Design the hollow shaft that joins a motor's rotor to a strain wave reducer, 800 a year. Datum: the rear face of the reducer's input, z = 0, with the shaft running to +z.

- Input: 54 mm outside, 36 mm bore, six M4 threads 4.5 mm deep on a 45 mm circle. The reducer's case ends at z = -7.
- Rotor: 62 mm bore, z = 1 to 25, inside a 75 mm stator bore.
- A wall begins at z = 31 and holds a 25 x 37 x 7 mm bearing, z = 32.5 to 39.5.
- Brake: z = 40 to 61. Its hub, z = 41.2 to 59, is driven by two flats 23.86 mm apart in a 24.86 mm bore.
- Encoder ring: 24 mm bore, z = 61.5 to 69.5, with a radial set screw at z = 63.5.
- A cable tube, up to 20.8 mm across, passes through the whole shaft and turns independently.

Speed is 2400 rpm, motor torque 5 N m at peak, brake torque 3 N m.

Between the cable tube and the 25 mm bearing little wall is left, so the shaft is C45 steel, turned from bar, with flats and holes milled.

Its front end has a short skirt that slips over the reducer's input and centres on it. Six M4 x 30 screws run through the 26 mm long hub and grip 4 mm of thread. Their heads end 1 mm before the wall.

The hub's outside is the rotor's seat, 61.95 mm across for a bonded fit, and the skirt's shoulder sets the rotor's place. A 36 mm bore lightens the hub.

The tail has a 21.5 mm bore, which clears the cable tube by 0.35 mm all round. Its outside steps down toward the rear, so bearing, brake hub and encoder ring each slide on freely up to their own seat.

The flats are 23.8 mm apart and leave 1.15 mm of wall. The brake's 3 N m twists that section with 3000 / (2π x 11.3² x 1.15) = 3 MPa. The ring's set screw bears on a flat too.

The model, in CadQuery:

```python
"""Large motor shaft. Here z = 0 is the seat of the reducer's flange; the brief's datum, the rear face of the reducer's input, lies at z = 39.5."""

import cadquery as cq

CLEAR = {2: 2.4, 3: 3.4, 4: 4.5, 5: 5.5, 6: 6.6, 8: 9}  # clearance holes
FIT = 0.03  # a pilot is this much under its H7 bore
BEARING_PRESS = 0.01  # the middle of k6, on a motor shaft
SLIP = 0.01  # the seat of a ring that comes off by hand is this much under it
BOND = 0.05  # play of a bonded seat
LEAD = 0.5  # lead-in chamfers
SHAFT_SCREWS = 6
GEAR_INPUT, GEAR_BORE = 39.5, 36
IN_D, IN_PCD, IN_M = 54, 45, 4
MOTOR_BORE = 62
RING_WIDTH = 4
RING_HUB_LONG = 4  # of a motor's ring, with a set screw on one of the shaft's flats
SHIELD_HIGH = 30

back, hub, shaft_bore = 79.5, 26, 21.5
bearing_bore, bearing_width = 25, 7

# heights of the stack above the reducer's seat
rotor_z = GEAR_INPUT + 1
hub_z = GEAR_INPUT + hub
bearing_z = back - bearing_width - 0.5
plate_z = back + SHIELD_HIGH
motor_ring_z = plate_z - 0.5 - RING_WIDTH - RING_HUB_LONG
end, front = motor_ring_z + RING_HUB_LONG + RING_WIDTH, GEAR_INPUT - 3.5

tail_d, ring_bore, flats = bearing_bore - 0.2, bearing_bore - 1, bearing_bore - 1.2
tail, seat = tail_d / 2, (bearing_bore + BEARING_PRESS) / 2
rotor, skirt = (MOTOR_BORE - BOND) / 2, max(MOTOR_BORE + 4, IN_D + 6) / 2
ring, shoulder, pilot = (ring_bore - SLIP) / 2, bearing_bore / 2 + 1.2, (IN_D + FIT) / 2

# Outside, from the rear end to the skirt's rim; and inside, from the skirt's face to the rear.
outside = [(ring - 0.3, end), (ring, end - 0.3), (ring, motor_ring_z), (tail, motor_ring_z),
           (tail, back + 0.5), (seat, back - 0.5), (seat, bearing_z), (shoulder, bearing_z), (shoulder, hub_z),
           (rotor - 0.3, hub_z), (rotor, hub_z - 0.3), (rotor, rotor_z), (skirt, rotor_z), (skirt, front)]
inside = [(pilot + LEAD, front), (pilot, front + LEAD), (pilot, GEAR_INPUT), (GEAR_BORE / 2, GEAR_INPUT),
          (GEAR_BORE / 2, hub_z - 5), (shaft_bore / 2, hub_z - 5), (shaft_bore / 2, end)]

shaft = cq.Workplane("XZ").polyline(outside + inside).close().revolve(360, (0, 0, 0), (0, 1, 0))

screw_holes = (
    cq.Workplane("XY", origin=(0, 0, GEAR_INPUT))
    .polarArray(IN_PCD / 2, 0, 360, SHAFT_SCREWS)
    .circle(CLEAR[IN_M] / 2)
    .extrude(hub)
)

flat_cuts = (  # two flats drive the brake's hub
    cq.Workplane("XY", origin=(0, 0, back + 1))
    .pushPoints([(0, side * (flats / 2 + 1)) for side in (-1, 1)])
    .rect(tail_d, 2)
    .extrude(SHIELD_HIGH)
)

result = shaft.cut(screw_holes).cut(flat_cuts)
```
